The wheel motor of a robot mower hangs on a short fixed axle, and the wheel turns round it. The motor's lead, 5 mm thick, must pass through the middle.

Distances run inward from the tyre's middle plane:
- 14.5 to 24.5: the motor cover's bore, 14 mm, for a permanent joint.
- 26 to 34: wheel bearing 6001 (12 × 28 × 8), inner ring 17.1 across.
- 34.3 to 41.3: shaft seal for 12 mm.
- 45 to 68: the suspension arm's seat, a 12 mm hole with two flats 10.05 apart, facing fore and aft. Its mouth is chamfered, to 11.4 across the flats at the face. An M6 screw bears on each side at 56.5.

Worst load is 410 N upward at the tyre's middle. The full wheel torque, 15 N·m at peak, goes through the axle into the arm. Wet grass and hose water reach it. We need 12,000 a year.

Bending is greatest where the arm's seat begins: 410 N × 45 mm = 18.5 N·m. With a 6.5 mm bore for the lead, the 12 mm section with its flats has about 152 mm³, so the bending stress is about 120 MPa. The peak torque adds about 50 MPa of shear, which makes about 150 MPa combined. Stainless 303 yields at about 240 MPa, 1.6 times that, resists wet grass and turns easily.

Two milled flats, 10 mm apart and 23 long, take the torque. At 15 N·m each presses with about 3.4 kN on half its width, or 45 MPa on average. The screws only keep the axle in. The flats' shoulders stop on the seat's face and set the depth. The seat's chamfer leaves them only 0.3 mm to land on, so their outer edges must stay sharp. The shaft seal has to slide over these edges, which can cut its lip: lay filler pieces in the flats, just under 1 mm high so that the bearing passes too, rounded to the axle and tapered like its end, while it goes on.

A collar 16 mm across and 1.5 thick separates cover and bearing, and stays within the bearing's inner ring. Beyond it the end has a straight knurl of 1 mm pitch, 14.15 mm over its tips, and is pressed into the cover. A plain end of 14.03 mm would be too weak for the peak torque: 0.03 mm of interference in the cover's aluminium boss, 21.4 mm outside, gives about 46 MPa, which at a friction of 0.1 holds 13 N·m of the 15. The knurl's 44 teeth bite about 0.07 mm deep and hold some 30 N·m at the aluminium's yield of 160 MPa. The model shows the knurl as a plain cylinder over its tips. Everything but the flats is turned, knurled and drilled from bar.

The model, in FreeCAD:

```python
"""Axle. z = 0 is the tyre's middle plane and z runs outward, so distances inward are negative; the flats face along y, fore and aft."""

import FreeCAD as App
import Part
from FreeCAD import Vector

AXLE_FACE = 45
AXLE_END, AXLE_COLLAR, AXLE_TIP, AXLE_BORE, AXLE_FLAT = -68, -26, -14.5, 6.5, 5
AXLE_SECTION = [(AXLE_BORE / 2, AXLE_END), (5.2, AXLE_END), (5.99, AXLE_END + 1.5), (5.99, AXLE_COLLAR), (8, AXLE_COLLAR), (8, AXLE_COLLAR + 1.5), (7.075, AXLE_COLLAR + 1.5), (7.075, AXLE_TIP - 0.8), (6.6, AXLE_TIP),
                (AXLE_BORE / 2, AXLE_TIP)]  # in the cover a straight knurl of 1 mm pitch, drawn plain over its tips


def spin(profile):
    """Feature: a section (radius, z) revolved about z."""
    points = [Vector(r, 0, z) for r, z in profile]
    face = Part.Face(Part.makePolygon(points + points[:1]))
    return face.revolve(Vector(0, 0, 0), Vector(0, 0, 1), 360)


axle = spin(AXLE_SECTION)
for y in (AXLE_FLAT, -7):
    flat = Part.makeBox(14, 7 - AXLE_FLAT, -AXLE_FACE - AXLE_END, Vector(-7, y, AXLE_END))
    axle = axle.cut(flat)  # their shoulders stop on the seat

result = axle.removeSplitter()
Part.show(result)
```
